This is the front half of a drone's small tilting camera head, made 200,000 times a year; it holds the camera and its window and closes against a back half on the plane of the tilt axis. From the middle of that axis, with the lens looking forward, it turns on 3 mm pins that reach in to x ±5.6 from cheeks at x ±7.8, each with a 3 x 1 mm O-ring squeezed to 0.85 mm, and the back half's screws enter 3 mm deep at x 5.2, z 3.9 and at x -5.2, z -3.9. It carries a camera with an 8 x 8 mm base, its four corners cut off by 1 mm to pass the screw posts, and a lens barrel 5.4 mm across and 2.8 mm long, a round window of 7 mm with a 1 mm rim, and a trim frame of 12.6 x 9.8 mm, 1 mm wide, both with a gate stub on the back, and it must tilt 90° with the ground 11.9 mm below the axis.

The ground sets the face. At 9.3 mm forward and 14.6 x 12 mm, its corners swing at just under 11 mm, inside the 11.9 mm available. The body is a half barrel 15.2 mm wide, which leaves 0.2 mm to each cheek.

I mould it in ABS, pulled forward and parted on the tilt axis, so the half eyes for the pins and the ring recesses come straight from the core. The camera's barrel sits in a 5.6 mm bore, and its base rests on a collar round that bore. This puts the lens 0.5 mm behind the window's seat. The window lies in a 7.1 mm recess, 0.9 mm deep, on a ledge 0.75 mm wide; the frame lies in a groove 0.6 mm deep. Reliefs 0.55 mm deeper take the gate stubs, so both parts sit flat without trimming. The frame has a relief at each side and fits either way round.

Only 0.3 mm of wall is left between groove and window recess, above and below.

The model, in CadQuery:

```python
"""Camera front."""

import math
import cadquery as cq

WALL = 1
DRAFT = 1
PIN_DRAFT = 0.7
PILOT = 0.95
BOSS = 3
BARREL_R, BARREL_HALF, FACE_Y = 7.2, 7.6, -9.3
FACE_W, FACE_H, FACE_R = 14.6, 12, 3.6
BEZEL_W, BEZEL_H, BEZEL_R, BEZEL_SINK, WINDOW_D = 12.6, 9.8, 3, 0.6, 7
FACE_T = 1.9
HEAD_SCREW = (5.2, 3.9)
STUB_ROOM = (1, 0.55)
CAMERA_BARREL_D = 5.4
CAMERA_BARREL_L = 2.8
TRUNNION_D, RING_CORD, RING_SQUEEZE, CHEEK_X = 3, 1, 0.15, 7.8
SIDES = (1, -1)


def slope(degrees):
    return math.tan(math.radians(degrees))


def inset(outline, by, y):
    """The rounded rectangle (width, height, radius) with every side moved inward, at y on the XZ workplane."""
    width, height, radius = outline
    return (
        cq.Sketch()
        .rect(width - 2 * by, height - 2 * by)
        .vertices()
        .fillet(radius - by)
        .moved(cq.Location((0, 0, -y)))
    )


def barrel(wall):
    """The front half of the barrel, its ends drafted from the parting plane."""
    half = BARREL_HALF - wall
    end = half - 9 * slope(DRAFT)
    ends = (
        cq.Workplane("XY")
        .polyline([(-half, 0), (-end, -9), (end, -9), (half, 0)])
        .close()
        .extrude(9, both=True)
    )
    return (
        cq.Workplane("YZ")
        .cylinder(2 * (half + 0.1), BARREL_R - wall)
        .edges("%CIRCLE")
        .fillet(1.6 - wall)
        .intersect(ends)
    )


def trunnion_pads(length):
    inner, outer = CHEEK_X - RING_CORD + RING_SQUEEZE - 1.1, BARREL_HALF - 0.5
    growth = 2 * length * slope(PIN_DRAFT)
    return (
        cq.Workplane("XZ", origin=((inner + outer) / 2, 0, 0))
        .rect(outer - inner, 7.2)
        .workplane(offset=length)
        .rect(outer - inner + growth, 7.2 + growth)
        .loft(ruled=True)
        .mirror("YZ", union=True)
    )


HEAD_SCREWS = [HEAD_SCREW, (-HEAD_SCREW[0], -HEAD_SCREW[1])]
FACE = (FACE_W, FACE_H, FACE_R)
BEZEL = (BEZEL_W, BEZEL_H, BEZEL_R)
CAMERA_Y = FACE_Y + FACE_T - 0.5

shell = cq.Workplane("XZ").placeSketch(
    inset(FACE, 0.4, FACE_Y), inset(FACE, 0, FACE_Y + 0.4), inset(FACE, -0.2, 0)
).loft(ruled=True)
front = barrel(0).union(shell)

floor = FACE_Y + FACE_T
room = cq.Workplane("XZ").placeSketch(
    inset(FACE, WALL, floor), inset(FACE, WALL + floor * slope(DRAFT), 0)
).loft(ruled=True)
screw_posts = (
    cq.Workplane("XZ")
    .pushPoints(HEAD_SCREWS)
    .circle((BOSS - 0.2) / 2)
    .extrude(-FACE_Y, taper=-PIN_DRAFT)
)
camera_post = (
    cq.Workplane("XZ", origin=(0, CAMERA_Y + CAMERA_BARREL_L, 0))
    .circle((CAMERA_BARREL_D + 0.2) / 2 + WALL)
    .extrude(CAMERA_Y + CAMERA_BARREL_L - FACE_Y)
)
cavity = (
    barrel(WALL)
    .union(room)
    .cut(trunnion_pads(2 * 5.2))
    .cut(screw_posts)
    .cut(camera_post)
)
front = front.cut(cavity)

# Eyes for the fork's pins, each with a recess for its friction ring
front = front.cut(cq.Workplane("YZ").circle((TRUNNION_D + 0.2) / 2).extrude(9, both=True))
recess_x = CHEEK_X - RING_CORD + RING_SQUEEZE
for side in SIDES:
    front = front.cut(
        cq.Workplane("YZ", origin=(side * recess_x, 0, 0))
        .circle((TRUNNION_D + 2 * RING_CORD + 0.3) / 2)
        .extrude(side * (9 - recess_x))
    )

front = front.cut(cq.Workplane("XZ").pushPoints(HEAD_SCREWS).circle(PILOT / 2).extrude(3.7))
front = front.cut(cq.Workplane("XZ").circle((CAMERA_BARREL_D + 0.2) / 2).extrude(-FACE_Y))

outside = cq.Workplane("XZ", origin=(0, FACE_Y, 0))
front = front.cut(outside.circle((WINDOW_D + 0.1) / 2).extrude(-0.9))
groove = (
    cq.Workplane("XZ")
    .placeSketch(inset(BEZEL, -0.05, FACE_Y))
    .extrude(-BEZEL_SINK)
    .cut(
        cq.Workplane("XZ")
        .placeSketch(inset(BEZEL, WALL + 0.05, FACE_Y))
        .extrude(-BEZEL_SINK)
    )
)
front = front.cut(groove)

# Reliefs for the gate stubs behind the window and the bezel, which goes in either way round
width, depth = STUB_ROOM
front = front.cut(
    cq.Workplane("XZ", origin=(WINDOW_D / 4, FACE_Y, 0))
    .rect(WINDOW_D / 2, width)
    .extrude(-(0.9 + depth))
)
front = front.cut(
    cq.Workplane("XZ", origin=(0, FACE_Y, 0))
    .pushPoints([(side * (BEZEL_W - WALL) / 2, 0) for side in SIDES])
    .rect(WALL + 0.1, width)
    .extrude(-(BEZEL_SINK + depth))
)

result = front
```
